A gripper slide is pushed 1.5 mm either way from centre by an upright pinion of 10 teeth, module 0.3, 20°, profile shift 0.45, tip diameter 3.87 mm; this toothed piece passes on the force, 20 N in normal use and 50 N in a knock. It sits in a pocket of the slide 7.6 mm long, whose back wall is 3.135 mm from the pinion's axis, give or take 0.06. The pocket runs from a floor at height 3.9 mm, with corners of radius 1.1, to the open top of the slide at 8.8, and the pinion comes down into mesh from above, to height 4.6. Teeth are greased, and 1,000 pieces are made a year.

A separate rack lets the milling cutter run right across, which a closed pocket in the slide would prevent. The blank is cut from 16MnCr5 sheet and ground to 1.8 mm, then toothed with a form cutter and given a thin case, since the teeth are small.

- **Length:** 7.58 mm leaves 0.02 for the bond, so the pocket's ends carry the thrust and not the adhesive.
- **Teeth:** seven gaps at 0.94 mm pitch leave 1.7 mm of toothing beyond the pinion's axis at the end of travel. The pinion's tips reach 1.4 mm there; six gaps would leave only 1.25.
- **Backlash:** 0.05 mm. A rack standing 0.06 too near uses up 2 × 0.06 × tan 20° = 0.044, so it still turns freely.
- **Back:** 1.1 mm of steel remains behind the roots.
- **Entry:** a 0.6 mm chamfer on the upper front edge guides the pinion in.

The part in FreeCAD (millimetres):

```python
"""Rack. A piece of its own, so that its teeth are cut right across and take a thinner case than the slide's roller races."""

import math

import FreeCAD as App
import Part
from FreeCAD import Vector


class Gear:
    def __init__(self, module, teeth, pressure_angle, shift=0):
        self.module = module
        self.teeth = teeth
        self.pressure_angle = pressure_angle
        self.shift = shift

    @property
    def pitch_r(self):
        return self.module * self.teeth / 2


MODULE = 0.3
PRESSURE_ANGLE = 20
OUTPUT_PINION, RACK_BACKLASH = Gear(MODULE, 10, PRESSURE_ANGLE, 0.45), 0.05  # a rack may stand 0.06 nearer than its place
BOND = 0.02
SLIDE_H = 8.8
RACK_ROOM, RACK_Z, RACK_T, RACK_R, RACK_GAPS, MESH_LEAD_IN = 7.6, 3.9, 1.8, 1.1, 7, 0.6
RACK_LINE = OUTPUT_PINION.pitch_r + OUTPUT_PINION.shift * OUTPUT_PINION.module
RACK_TIP = RACK_LINE - OUTPUT_PINION.module


def rack_profile():
    """The corners of the tooth gaps and of the room in front of them, in x and y."""
    module, slope = OUTPUT_PINION.module, math.tan(math.radians(OUTPUT_PINION.pressure_angle))
    pitch, depth = math.pi * module, 1.25 * module
    wide, narrow = (pitch / 4 + RACK_BACKLASH / 2 + way * depth * slope for way in (1, -1))
    gap = [(wide, -depth), (narrow, depth), (-narrow, depth), (-wide, -depth)]
    teeth = [(((RACK_GAPS - 1) / 2 - k) * pitch + x, RACK_LINE + y) for k in range(RACK_GAPS) for x, y in gap]
    return [(teeth[0][0], 0), *teeth, (teeth[-1][0], 0)]


length = RACK_ROOM - BOND
rack = Part.makeBox(length, RACK_T, SLIDE_H - RACK_Z, Vector(-length / 2, RACK_TIP, RACK_Z))

# round the two lower corners
corners = [
    e for e in rack.Edges
    if abs(e.CenterOfMass.z - RACK_Z) < 1e-6 and abs(abs(e.CenterOfMass.x) - length / 2) < 1e-6
]
rack = rack.makeFillet(RACK_R, corners)

# lead-in at the top of the toothed side
lead_in = [
    e for e in rack.Edges
    if abs(e.CenterOfMass.z - SLIDE_H) < 1e-6 and abs(e.CenterOfMass.y - RACK_TIP) < 1e-6
]
rack = rack.makeChamfer(MESH_LEAD_IN, lead_in)

points = [Vector(x, y, 0) for x, y in rack_profile()]
gaps = Part.Face(Part.makePolygon(points + points[:1])).extrude(Vector(0, 0, SLIDE_H))

result = rack.cut(gaps)
Part.show(result)
```
